In a battery-driven cleaning machine, the main fuse feeds the contactor beside it. Design the conductor between the two.

- Both terminals are M8 studs with flat round seats of 18 mm. The seats lie in one plane, 70 mm apart.
- The studs stand 16 mm above their seats, and each must also take a lock nut 9.2 mm high.
- It carries 78 A with all motors at their rating. The fuse is a slow 125 A type.
- The fuse's other live stud is 50 mm to the side.
- The contactor's other stud, its switched side, lies in line with the two, 36 mm beyond the contactor's first. Its seat is 18 mm too, and nothing may bridge the pair.
- It sits under a splash cover in damp air.
- 300 a year.

The two seats are level and close together, so a flat bar replaces a cable with two crimped lugs. It is copper, laser-cut from 2 mm sheet, deburred by tumbling and tinned 8 µm against the damp.

At 24 mm wide it covers the 18 mm seats fully and stays 29 mm clear of the seat of the fuse's other stud. It ends 13 mm past the contactor's first stud, which leaves 36 − 13 − 9 = 14 mm to the seat of the switched one. The narrowest section is beside a hole: (24 − 8.5) × 2 = 31 mm². That gives 2.5 A/mm² at 78 A, and 4 at the fuse's rating.

The 8.5 mm holes leave 0.5 mm of play on the studs for the mounting tolerance of the two units. Bar and nut take 11.2 of the stud's 16 mm. Overall it is 96 mm long, with 4 mm corner radii.

The part in build123d (millimetres):

```python
"""Fuse link."""

import math
from build123d import *

X, Y, Z = Vector(1, 0, 0), Vector(0, 1, 0), Vector(0, 0, 1)
CUT = Mode.SUBTRACT
BULKHEAD_Y, BULKHEAD_T = 240, 2
UNITS = {"Traction driver": (1, 0, 465, 180, 90, 45), "Cleaning driver": (1, 0, 595, 180, 90, 45), "Main fuse": (1, 215, 615, 84, 34, 45),
         "Contactor": (1, 190, 527, 60, 64, 45), "Minus bar": (1, 215, 430, 84, 30, 30),
         "Computer": (-1, 0, 790, 200, 120, 55), "Safety relay": (-1, -205, 530, 45, 100, 80)}
STUDS = {"Traction driver": (6, [(-70, 22), (-70, -22)]), "Cleaning driver": (6, [(-70, 22), (-70, -22)]), "Main fuse": (8, [(-25, 0), (25, 0)]),
         "Contactor": (8, [(0, 18), (0, -18)]), "Minus bar": (8, [(-28, 0), (0, 0), (28, 0)])}


def at(point, z=Z, x=None):
    """A place whose z, and x if given, point those ways."""
    z = Vector(z).normalized()
    x = Vector(x) if x is not None else Y if abs(z.X) > 0.7 else X
    return Location(Plane(Vector(point), x - z * x.dot(z), z))


def outline(corners):
    """A face from corners (u, v) or (u, v, radius)."""
    face = Face(Wire.make_polygon([c[:2] for c in corners]))
    for c in corners:
        if len(c) > 2 and c[2]:
            face = face.fillet_2d(c[2], [min(face.vertices(), key=lambda v: math.hypot(v.X - c[0], v.Y - c[1]))])
    return face if face.normal_at().Z > 0 else -face


def oblong(width, height, radius=0, centre=(0, 0)):
    return [(centre[0] + a * width / 2, centre[1] + b * height / 2, radius) for a, b in ((-1, -1), (1, -1), (1, 1), (-1, 1))]


def slab(corners, start, end, plane=Plane.XY, mode=Mode.ADD):
    """Extrudes an outline from start to end above a plane."""
    face = outline(corners) if isinstance(corners, list) else corners
    extrude(plane.offset(start) * face, amount=end - start, dir=plane.z_dir, mode=mode)


def rounds(diameter, centres, start, end, plane=Plane.XY, mode=Mode.ADD):
    """Extrudes circles from start to end above a plane."""
    add([plane * Solid.make_cylinder(diameter / 2, end - start, Plane((u, v, start))) for u, v in centres], mode=mode)


def holes(diameter, centres, start=-2000, end=2000, plane=Plane.XY):
    rounds(diameter, centres, start, end, plane, CUT)


def on_bulkhead(face, x, z):
    return at((x, BULKHEAD_Y + BULKHEAD_T * (face > 0), z), Y * face, X * -face)


def post(name, k):
    """The face under a terminal stud's lug."""
    return on_bulkhead(*UNITS[name][:3]) * Pos(*STUDS[name][1][k], UNITS[name][5] + 8)


LUG_ROOM = 2

pitch = (post("Main fuse", 1).position - post("Contactor", 0).position).length
with BuildPart() as link:
    slab(oblong(24, pitch + 26, 4, (0, -pitch / 2)), 0, LUG_ROOM)
    holes(8.5, [(0, 0), (0, -pitch)])

result = link.part
```
